A hollow ram slides along a fixed tube. This piece closes the ram's open end, guides it on the tube, stops it at full reach and carries a magnet for the position switches.

Distances run from the ram's open end; "in" is into the ram.

- Ram: 43 mm outside; thread M40 × 1 for 10 mm, then a 40.4 mm relief for 2.5 mm, then a 38 mm bore.
- Tube: nickel-plated aluminium, 33.92 mm, greased.
- End stop: a fixed bronze shoulder, 33.94 to 37.4 mm across, must be met 23 mm in. The drive can press with 1,700 N.
- Ring magnet: 40 × 35 × 3 mm, its middle plane 6.5 mm outside the ram.
- Bellows outside, 47 mm inside diameter. The piece is tightened before they go on.
- Stroke ±12 mm at 2 mm/s, with light side load.
- 150 a year.

The tube's plating must not be scored, so the bush is of bronze CuSn12, turned all over. A 34 mm bore, 28 mm long, guides the ram's open end with 0.08 mm of play.

Outside the ram, a lip 8 mm long matches its 43 mm diameter. The magnet is glued into a recess 3 mm deep at the lip's end, which puts its middle plane at 6.5 mm. Its own 35 mm bore clears the tube.

The M40 × 1 thread holds the bush. A nose of 37.98 mm beyond it fits the ram's bore and centres the guide, which a thread alone would not do. The nose ends 23 mm in and forms the stop: 1,700 N on about 190 mm² is 9 MPa.

Two holes, 2 mm wide and 1.6 mm deep, in the lip's side take a pin spanner. They lie beyond the magnet's recess, where the wall is 4.5 mm.

CAD program (OpenSCAD, mm):

```openscad
// Guide bush. The ram's open end lies at z = 126 (RAM_Z); +z runs into the ram.

$fn = 96;

SLIP = 0.15;
LOCATE = 0.02;
GUIDE_D = 34;
RELIEF = 2.5;
BUSH_Z = 118;
BUSH_L = 31;
BUSH_LIP = 8;
BUSH_M = 40;
BUSH_THREAD = 10;
MAGNET_D = 40;
MAGNET_T = 3;
RAM_D = 43;
RAM_BORE = 38;
RAM_Z = BUSH_Z + BUSH_LIP;
WRENCH_D = 2;
WRENCH_DEEP = 1.6;
BUSH_WRENCH_Z = 123.5;
eps = 0.1;

// Outline (radius, height) of a stepped round from z: each length is (diameter, where it ends).
function steps(z, lengths) = [
    for (i = [0 : len(lengths) - 1])
        each [
            [lengths[i][0] / 2, i == 0 ? z : lengths[i - 1][1]],
            [lengths[i][0] / 2, lengths[i][1]]
        ]
];

// Half section between two rising outlines.
module section(outside, inside) {
    polygon(concat(outside, [for (i = [len(inside) - 1 : -1 : 0]) inside[i]]));
}

// A place on a round face, its z pointing outward.
module radial(r, angle, z) {
    rotate([0, 0, angle])
        translate([r, 0, z])
            rotate([0, 90, 0])
                children();
}

BUSH_OUT = steps(BUSH_Z, [
    [RAM_D, RAM_Z],
    [BUSH_M - 1.5, RAM_Z + RELIEF],
    [BUSH_M, RAM_Z + BUSH_THREAD],
    [RAM_BORE - LOCATE, BUSH_Z + BUSH_L]
]);
BUSH_IN = steps(BUSH_Z, [
    [MAGNET_D + SLIP, BUSH_Z + MAGNET_T],
    [GUIDE_D, BUSH_Z + BUSH_L]
]);

module bush() {
    difference() {
        rotate_extrude()
            section(BUSH_OUT, BUSH_IN);
        for (a = [90, 270])
            radial(RAM_D / 2, a, BUSH_WRENCH_Z)
                translate([0, 0, -WRENCH_DEEP])
                    cylinder(d = WRENCH_D, h = WRENCH_DEEP + eps);
    }
}

bush();
```
